The lower half of a mandolin's adjustable bridge stands on the arched top and carries two threaded posts. Heights are from the body's rim, X from the centre line.

- Along the bridge's line the top is 16 mm high at the centre, 15.1 mm at X = 29 and 11.7 mm at X = 56.5. The f-holes begin at X = 70.
- M3 steel posts, 16 mm long, stand at X = ±29. On each runs a thumbwheel, 11 mm across and 2.5 mm thick, which fingers must reach. The wheel's underside is normally at 23.5 mm and must be able to go 1.5 mm lower.
- The strings press down with up to 235 N, shared by the posts.
- The base must slide along the top when the strings are slack, and must not mark it.
- 2,000 a year, used indoors.

The wheels' lowest position puts the upper face at 22 mm. It stays flat to X = 35.5, 1 mm past the wheels' rims, then falls away into thin wings.

Rosewood is hard enough to hold a thread. The posts cut their own in 2.5 mm pilots, 5 mm deep. The base is 6.9 mm thick there, so 1.9 mm of wood stays between post and top.

The underside is routed to the top's arch. A 1.5 mm relief in the middle leaves two feet, each about 43 mm long, so the base cannot rock on the crown. With a width of 8.2 mm they press with 235 N / (2 × 43 × 8.2 mm²) = 0.33 MPa, which is gentle on the top. That width also lets the 11 mm wheels stand out 1.4 mm on each side for the fingers.

At 113 mm long, the base ends well short of the f-holes. It is oiled, not glued.

The part in FreeCAD (millimetres):

```python
"""Bridge base."""

import math
import FreeCAD as App
import Part
from FreeCAD import Vector

CROWN_Y, ARCH_W, ARCH_L, ARCH_TAPER = 142, 117, 134, 0.55  # the egg-shaped field that is arched
ARCH_H, EDGE_T, TEMPLATE_STEP = 16, 3.5, 8
BRIDGE_Y, BRIDGE_L, BRIDGE_W, BRIDGE_POST_X = 153, 113, 8.2, 29
WING_TIP = 5  # the cove at each end
BASE_Z, WING_T, TIP_T, RELIEF_H, RELIEF_R = 22, 3.7, 2.2, 1.5, 50
STUD_IN = 5
STUD_PILOT = 2.5
THUMB_D = 11


def ring(x, y):
    """0 at the crown of the arch, 1 at its foot."""
    t = (y - CROWN_Y) / ARCH_L
    return math.hypot(x * (1 + ARCH_TAPER * max(t, 0) ** 2) / ARCH_W, t)


def arch_z(x, y):
    """Height of a plate's outside."""
    r = min(ring(x, y), 1)
    return EDGE_T + (ARCH_H - EDGE_T) * math.cos(math.pi / 2 * r ** 1.3) ** 2


def under_arch():
    """All that lies under the arch: a loft through its cross templates."""
    across = [float(x) for x in range(-136, 137, TEMPLATE_STEP)]
    templates = []
    for y in range(-8, 336, TEMPLATE_STEP):
        points = [Vector(x, y, arch_z(x, y)) for x in across]
        curve = Part.BSplineCurve()
        curve.interpolate(Points=points, Parameters=across)
        right, left = Vector(across[-1], y, -10), Vector(across[0], y, -10)
        templates.append(Part.Wire([
            curve.toShape(),
            Part.makeLine(points[-1], right),
            Part.makeLine(right, left),
            Part.makeLine(left, points[0]),
        ]))
    return Part.makeLoft(templates, True, False, False, 8)


def sagitta_arc(start, stop, sag):
    """Arc in an XZ plane that bulges by sag to the left of its chord."""
    along = (stop - start).normalize()
    middle = (start + stop) * 0.5 + Vector(-along.z, 0, along.x) * sag
    return Part.Arc(start, middle, stop).toShape()


end, flat = BRIDGE_L / 2, BRIDGE_POST_X + THUMB_D / 2 + 1
side = -BRIDGE_W / 2
tip, ridge = (
    Vector(x, side, arch_z(x, BRIDGE_Y) + thickness)
    for x, thickness in ((end, TIP_T), (end - WING_TIP, WING_T))
)
flat_end = Vector(flat, side, BASE_Z)

# relief between the feet
relief = Part.makeCylinder(
    RELIEF_R, 2 * BRIDGE_W, Vector(0, -BRIDGE_W, ARCH_H + RELIEF_H - RELIEF_R), Vector(0, 1, 0)
)

outline = Part.makePolygon([
    flat_end,
    Vector(0, side, BASE_Z),
    Vector(0, side, 0),
    Vector(end, side, 0),
    tip,
])
profile = Part.Wire(outline.Edges + [sagitta_arc(tip, ridge, 0.6), sagitta_arc(ridge, flat_end, 1.5)])
half = Part.Face(profile).extrude(Vector(0, BRIDGE_W, 0))

base = half.fuse(half.mirror(Vector(0, 0, 0), Vector(1, 0, 0))).removeSplitter()
base = base.cut(relief)
base = base.cut(under_arch().translated(Vector(0, -BRIDGE_Y, 0)))

result = base
for x in (-BRIDGE_POST_X, BRIDGE_POST_X):
    result = result.cut(Part.makeCylinder(STUD_PILOT / 2, STUD_IN, Vector(x, 0, BASE_Z - STUD_IN)))

Part.show(result)
```
